- A glass pane in the lid of a vacuum load lock must not touch the metal ledge below it. This part lies between them.
- Datum: centre of the lid's opening, on the ledge. The opening is 186 x 288 mm with 10 mm corners, and the view through it must stay clear.
- An O-ring groove surrounds the part. Its inner edge measures 197.3 x 299.3 mm.
- The groove is 2.2 mm deep from the ledge and holds a 3.5 mm cord. The part's height sets the cord's squeeze, which must be 20 to 28%.
- Load: air presses the pane down with 6.2 kN, each time the lock is pumped.
- It lies on the vacuum side of the seal, at 20 to 45 °C.
- One per machine, 40 a year.

The height comes from the O-ring. With 0.5 mm under the glass, the cord has 2.2 + 0.5 = 2.7 mm of room and is squeezed (3.5 - 2.7)/3.5 = 23%. With no cushion it would be 37%, and the glass would bear on bare metal, where one high spot can crack it.

PTFE is soft enough to even out the ledge and gives off little gas in vacuum. The part is a flat frame cut from 0.5 mm skived sheet.

Its inner edge follows the opening, 186 x 288 mm with 10 mm corners, so nothing shows in the view. The frame is 5 mm wide, which ends 0.65 mm short of the groove and keeps it out of the seal. It has about 4,700 mm² of area, so the pressure is 6,200/4,700 = 1.3 MPa, low enough for PTFE to creep little. The pane holds it down.

The part in build123d (millimetres):

```python
"""Window cushion. z = 0 is its top face, under the glass; the ledge, where the brief has its datum, is at z = -0.5."""

from build123d import *

HERE = Location()
ADD, CUT = Mode.ADD, Mode.SUBTRACT


def level(z):
    return Pos(0, 0, z)


WINDOW_L = 218
WINDOW_W = 320
WINDOW_LEDGE = 16
CUSHION_W, CUSHION_T = 5, 0.5  # keeps the glass off the metal, inside its seal
WINDOW_R = 10


def raise_sketch(sketch, z0, z1, at=HERE, mode=ADD):
    extrude(at * level(z0) * sketch, z1 - z0, dir=Plane(at).z_dir, mode=mode)


def prism(points, z0, z1, at=HERE, r=0, mode=ADD):
    with BuildSketch() as outline:
        Polygon(*points, align=None)
        if r:
            fillet(outline.vertices(), r)
    raise_sketch(outline.sketch, z0, z1, at, mode)


def slab(w, h, z0, z1, at=HERE, r=0, mode=ADD):
    prism([(-w / 2, -h / 2), (w / 2, -h / 2), (w / 2, h / 2), (-w / 2, h / 2)], z0, z1, at, r, mode)


with BuildPart() as cushion:
    for grow, mode in ((CUSHION_W, ADD), (0, CUT)):
        slab(WINDOW_L - 2 * (WINDOW_LEDGE - grow), WINDOW_W - 2 * (WINDOW_LEDGE - grow), -CUSHION_T, 0, r=WINDOW_R + grow, mode=mode)

result = cushion.part
```
